The encoder at the back of a servo motor needs a splash-tight cover that also anchors its cable. Quantity: 6,000 a year.

All heights count from the bracket face that the cover stands on.

- The bracket has a ring 75.94 mm across and 5 mm high. A 1.5 mm O-ring lies in it, centred at 2.5 mm, in a groove 73.6 mm across.
- Tapped M3 holes lie at (22, 42.5), (-25, 42.5), (-25, -42.5) and (25, -42.5). The face is a cross, 101 mm long in both x and y, with arms 64 mm wide.
- Inside, a 60 mm circuit board carries plugs up to 23 mm high, and the cable's cores loop up to 40 mm.
- The cable enters on the -x side at a height of 24 mm, through an M16 × 1.5 gland with a 19 mm hexagon. The gland stands 23 mm above its seat and must stay within 75 mm of the axis.

The cover may be up to 69 mm high.

A round cup with a side boss suits die casting in A380, with a slide in the die for the boss. The cup is 80.8 mm across at the foot and 46 mm high. Its 2.5 mm end wall leaves 43.5 mm inside, enough for the loop of cores. The side walls are about 3 mm, with draft inside and out.

The mouth is bored to 76 H8, with a tapered lead-in so that the O-ring isn't cut as the cover goes on. The O-ring is then squeezed from 1.5 to 1.2 mm.

The foot is 4 mm thick, with ears over the four screws. One hole is 3 mm off the even pattern, as in the bracket, so the cable can't end up on the wrong side.

The gland's boss is 22 mm across, with its flat 42.5 mm from the axis. That puts the gland's end at 65.5 mm, and gives the thread about 5.5 mm of metal, where the plain wall would give 3.

CAD program (FreeCAD, mm):

```python
"""Encoder cover. z = 0 is the bracket face; sizes that end in _AT count from the motor's front mounting face, 166 mm before it."""

import math
import FreeCAD as App
import Part
from FreeCAD import Vector

HOUSING_L = 51
DRAFT, CORE_DRAFT = 1, 1.3
STOCK, ROOT_R = 0.5, 0.8  # on cast faces that are turned, and in cast inside corners
LEAD_IN = 0.5
M3_CLEAR = 3.4
FRAME_L = 110
BRACKET_AT, BRACKET_T = HOUSING_L + FRAME_L, 5
CAP_AT, CAP_L, CAP_D, CAP_EDGE_R = BRACKET_AT + BRACKET_T, 46, 80.8, 2.5
CAP_WALL, CAP_FOOT_D, CAP_FOOT_T, CAP_EAR_D, CAP_SCREW_PITCH = 2.5, 84, 4, 8, (50, 85)
ODD_SCREW = 3  # one screw stands so far off the even pattern: the cover fits one way round
CAP_SEAT_D = 76
CAP_SEAT_H = 5
GLAND_AT, GLAND_BOSS_D, GLAND_SEAT = 190, 22, 42.5
CABLE_GLAND_D = 16  # entry thread, major diameter


def slope(degrees):
    return math.tan(math.radians(degrees))


def corners_of(pitch):
    return [(sx * pitch[0] / 2, sy * pitch[1] / 2) for sx, sy in ((1, 1), (-1, 1), (-1, -1), (1, -1))]


CAP_SCREWS = [(CAP_SCREW_PITCH[0] / 2 - ODD_SCREW, CAP_SCREW_PITCH[1] / 2), *corners_of(CAP_SCREW_PITCH)[1:]]
GLAND_POS = Vector(-GLAND_SEAT, 0, GLAND_AT - CAP_AT)  # on the cable's side, -x
INWARD = Vector(1, 0, 0)


def drafted(radius, height, draft, edge_r):
    """A round body on z = 0 that narrows upward, with its top edge rounded."""
    body = Part.makeCone(radius, radius - height * slope(draft), height)
    return body.makeFillet(edge_r, [e for e in body.Edges if e.BoundBox.ZMin > height / 2])


def roots(part, *levels):
    """The circles where rings and bosses stand on the faces at these heights."""
    return [
        e for e in part.Edges
        if isinstance(e.Curve, Part.Circle) and len(e.Vertexes) == 1
        and any(math.isclose(e.Curve.Center.z, z, abs_tol=1e-6) for z in levels)
    ]


def foot_outline(inset, z):
    """The round foot with its four screw ears, drawn in by inset, at height z."""
    r = CAP_FOOT_D / 2 - inset
    ear_x, ear_y = CAP_SCREW_PITCH[0] / 2, CAP_SCREW_PITCH[1] / 2
    ear_r = CAP_EAR_D / 2 - inset
    side, end = ear_x + ear_r, ear_y + ear_r
    diagonal = ear_r * math.sqrt(0.5)

    # inside corners between the round and the ears
    corner_r = 3 + inset
    corner_x = side + corner_r
    corner_y = math.sqrt((r + corner_r) ** 2 - corner_x ** 2)
    angle = math.atan2(corner_y, corner_x)
    round_x, round_y = r * math.cos(angle), r * math.sin(angle)
    mid_x = corner_x - corner_r * math.cos(angle / 2)
    mid_y = corner_y - corner_r * math.sin(angle / 2)

    edges = []
    for s in (1, -1):
        def arc(*points):
            edges.append(Part.Arc(*[Vector(s * x, s * y, z) for x, y in points]).toShape())

        def line(*points):
            edges.append(Part.LineSegment(*[Vector(s * x, s * y, z) for x, y in points]).toShape())

        arc((round_x, -round_y), (r, 0), (round_x, round_y))
        arc((round_x, round_y), (mid_x, mid_y), (side, corner_y))
        line((side, corner_y), (side, ear_y))
        arc((side, ear_y), (ear_x + diagonal, ear_y + diagonal), (ear_x, end))
        line((ear_x, end), (-ear_x, end))
        arc((-ear_x, end), (-ear_x - diagonal, ear_y + diagonal), (-side, ear_y))
        line((-side, ear_y), (-side, corner_y))
        arc((-side, corner_y), (-mid_x, mid_y), (-round_x, round_y))
    return Part.Wire(edges)


def encoder_room():
    inside, deep = CAP_SEAT_D / 2 - STOCK, CAP_L - CAP_WALL
    return drafted(inside, deep, CORE_DRAFT, 1.5)


def encoder_cover_casting():
    casting = drafted(CAP_D / 2, CAP_L, DRAFT, CAP_EDGE_R)
    foot = Part.makeLoft([foot_outline(0, 0), foot_outline(CAP_FOOT_T * slope(3), CAP_FOOT_T)], True, True)
    casting = casting.fuse(foot).removeSplitter()
    casting = casting.makeFillet(ROOT_R, roots(casting, CAP_FOOT_T))

    boss = Part.makeCone(GLAND_BOSS_D / 2, GLAND_BOSS_D / 2 + 10 * slope(3), 10, GLAND_POS, INWARD)
    casting = casting.fuse(boss).removeSplitter()
    # the edge where the boss meets the wall
    boss_root = [
        e for e in casting.Edges
        if all(1 - GLAND_SEAT < v.X < 0 and v.Z > CAP_FOOT_T + 2 * ROOT_R for v in e.Vertexes)
    ]
    casting = casting.makeFillet(ROOT_R, boss_root)
    return casting.cut(encoder_room())


seat = CAP_SEAT_D / 2
cover = encoder_cover_casting()
seat_profile = Part.makePolygon([
    Vector(0, 0, 0),
    Vector(seat + LEAD_IN, 0, 0),
    Vector(seat, 0, 2 * LEAD_IN),
    Vector(seat, 0, CAP_SEAT_H + 1),
    Vector(0, 0, CAP_SEAT_H + 1),
    Vector(0, 0, 0),
])
cover = cover.cut(Part.Face(seat_profile).revolve(Vector(0, 0, 0), Vector(0, 0, 1), 360))
for x, y in CAP_SCREWS:
    cover = cover.cut(Part.makeCylinder(M3_CLEAR / 2, CAP_FOOT_T, Vector(x, y, 0)))
cover = cover.cut(Part.makeCylinder(CABLE_GLAND_D / 2, 12, GLAND_POS, INWARD))

result = cover.removeSplitter()
Part.show(result)
```
